A microscope's head must not sink when the focus knob is released. A brake at each knob prevents this, and the collar holds and adjusts it.

Distances run along the 5 mm focus shaft, from its middle. The arm's flank lies at 14 mm. A fixed bush has an M10 x 0.75 thread from 14.05 to 19.55 mm, then a smooth neck of 8.8 mm up to 23.05 mm. The knob and its brass hub begin at 30.5 mm.

Against the hub lies a stack of 10 mm outside diameter: two disc springs, a steel washer and a nylon washer, the washers 1 mm thick each. The springs are 1.4 mm high when free, and give 105 N at 1.2 mm.

The workshop sets the friction from outside, and the setting must then stay. The collar is in plain view and gets touched. We build 10,000 microscopes a year, with two collars each.

The collar is a threaded sleeve with a cup at its outer end. Unscrewing it moves the cup toward the knob and squeezes the springs. They need 0.2 mm for 105 N, which is 0.2 / 0.75 of a turn, or 96 degrees, so the friction can be set finely.

It is turned from brass C360 and chrome-plated. The M10 thread is 9 mm long. The collar stands 0.8 mm off the arm's flank, which leaves room to screw it in and release the springs.

The cup is 10.2 mm wide and centres the 10 mm stack. It is 2.8 mm deep and the stack is 3.2 mm high, so the nylon washer stands out 0.4 mm. Only the nylon touches the hub. The floor is 2 mm thick, with a 5.3 mm hole for the shaft.

Two 2 mm holes lie opposite each other, 6.5 mm from the inner end. One is tapped for a lock screw, which bears on the bush's smooth neck. The other takes a pin spanner. At 13.5 mm outside diameter, 1.75 mm of wall remains around the thread.

CAD program (build123d, mm):

```python
"""Tension collar. z = 0 is its inner end, 14.8 mm from the shaft's middle; z runs toward the knob."""

from build123d import *

DOWN = (Align.CENTER, Align.CENTER, Align.MAX)
FINE = 0.75
BUSH_L = 9
COLLAR_D = 13.5
COLLAR_L = 15.3
COLLAR_HOLE_Z = 6.5
COLLAR_M, COLLAR_BORE, COLLAR_CUP = 10, 10.5, 2.8  # unscrewed, a collar presses the brake in its cup against the knob's hub


def profile(*points):
    """A lathe profile of (r, z); a third number breaks that corner by so much."""
    out = []
    for before, p, after in zip((points[-1], *points), points, (*points[1:], points[0])):
        here = Vector(*p[:2])
        out += [tuple(here + (Vector(*q[:2]) - here).normalized() * p[2])[:2] for q in (before, after)] if len(p) > 2 else [p]
    return out


COLLAR = profile((COLLAR_M / 2, 0), (COLLAR_D / 2, 0, 0.3), (COLLAR_D / 2, COLLAR_L, 0.4), (5.1, COLLAR_L), (5.1, COLLAR_L - COLLAR_CUP), (2.65, COLLAR_L - COLLAR_CUP),
                 (2.65, COLLAR_BORE), ((COLLAR_M - FINE) / 2, COLLAR_BORE), ((COLLAR_M - FINE) / 2, BUSH_L), (COLLAR_M / 2, BUSH_L))


def turn(points, mode=Mode.ADD):
    """Revolves a profile of (r, z) in the part in hand."""
    with BuildSketch(Plane.XZ) as section:
        Polygon(*points, align=None)
    revolve(section.sketch, Axis.Z, mode=mode)


def through(places, d, depth):
    with Locations(*places):
        Cylinder(d / 2, depth, align=DOWN, mode=Mode.SUBTRACT)


def radial(angle, r, z):
    return Rot(0, 0, angle) * Pos(r, 0, z) * Rot(0, 90, 0)


with BuildPart() as collar:
    turn(COLLAR)
    through([radial(a, COLLAR_D / 2, COLLAR_HOLE_Z) for a in (0, 180)], 2, 3)  # for the lock screw and for a pin spanner

result = collar.part
```
